In a small vane motor, this piece closes the drive end of the cylinder and carries the main bearing. Heights are from its running face, away from the rotor.
- Rotor face 0.04 mm off the running face. A spacer 11 mm across and 3 mm long stands between the rotor and the bearing's inner ring.
- Bearing 8 x 24 x 8. The housing must press on its outer ring, because the whole motor is clamped through it.
- Housing: 33.5 mm bore, then a 27.3 mm bore that starts 2.9 mm from the running face.
- A fixed 2 mm pin at radius 15.5 keeps the angle, with up to 39 N on it.
- Air under the vanes must not escape along the spacer.
- Oil mist, 15,700 rpm. 8,000 a year.

The distance from running face to bearing seat sets the rotor's end gap, so those two faces matter most. The plate is turned from 11SMnPb30 steel and its running face is ground afterwards. The seat's floor lies at 2.96 mm, which with the 3 mm spacer gives the 0.04 mm gap.

The seat is 7.5 mm deep for an 8 mm bearing. The outer ring therefore stands 0.5 mm proud, and the housing presses on the ring and not on the plate. A 0.5 mm relief inside the seat keeps the floor off the inner ring.

The hole is 11.1 mm, only 0.05 mm clear of the spacer all round, to hold back the air under the vanes. A 27 mm boss enters the smaller bore and leaves 1.5 mm of wall round the bearing. The flange has a 2.5 mm notch for the pin.

The model, in CadQuery:

```python
"""Front plate."""

import cadquery as cq

SLIP = 0.03  # comes off a shaft that slides into its bore
FLOAT = 0.006
EDGE = 0.4  # chamfer of turned pieces
STEP_D = 33.5
SPIGOT_D = 27
FRONT_BEARING = (8, 24, 8, 13.2)
END_PLAY = 0.04
STATOR_PIN_R = 15.5
NOTCH_W = 2.5
FRONT_FLANGE = 2.5
BEARING_RELIEF = 0.5
BEARING_PROUD = 0.5  # the motor is clamped between the housing and its far end through the bearing's outer ring, which is so held both ways
SPACER_L = 3
SPACER_ROOM = 11.1


def key_notch(length):
    """Takes the fixed pin, in the rim of the plate."""
    return (
        cq.Workplane("XY")
        .center(-STEP_D / 2, 0)
        .slot2D(STEP_D - 2 * STATOR_PIN_R + NOTCH_W, NOTCH_W)
        .extrude(length)
    )


def end_plate(bore, flange, boss, web, bearing, hole, proud=0):
    """An end plate from its running face: flange, boss, and a bearing seat whose floor touches the outer ring only."""
    top, seat, relief = web + bearing[2] - proud, bearing[1] + FLOAT, bearing[1] - 3
    return (
        cq.Workplane("XY")
        .circle((bore - SLIP) / 2)
        .extrude(flange)
        .faces("<Z or >Z")
        .edges()
        .chamfer(EDGE)
        .union(cq.Workplane("XY").circle(boss / 2).extrude(top))
        .faces(">Z")
        .workplane(origin=(0, 0, 0))
        .hole(seat, top - web)
        .faces(">Z")
        .edges()
        .chamfer(0.3)
        .faces(">Z")
        .workplane(origin=(0, 0, 0))
        .hole(relief, top - web + BEARING_RELIEF)
        .faces(">Z")
        .workplane(origin=(0, 0, 0))
        .hole(hole)
    )


plate = end_plate(STEP_D, FRONT_FLANGE, SPIGOT_D, SPACER_L - END_PLAY, FRONT_BEARING, SPACER_ROOM, BEARING_PROUD)

result = plate.cut(key_notch(FRONT_FLANGE))
```
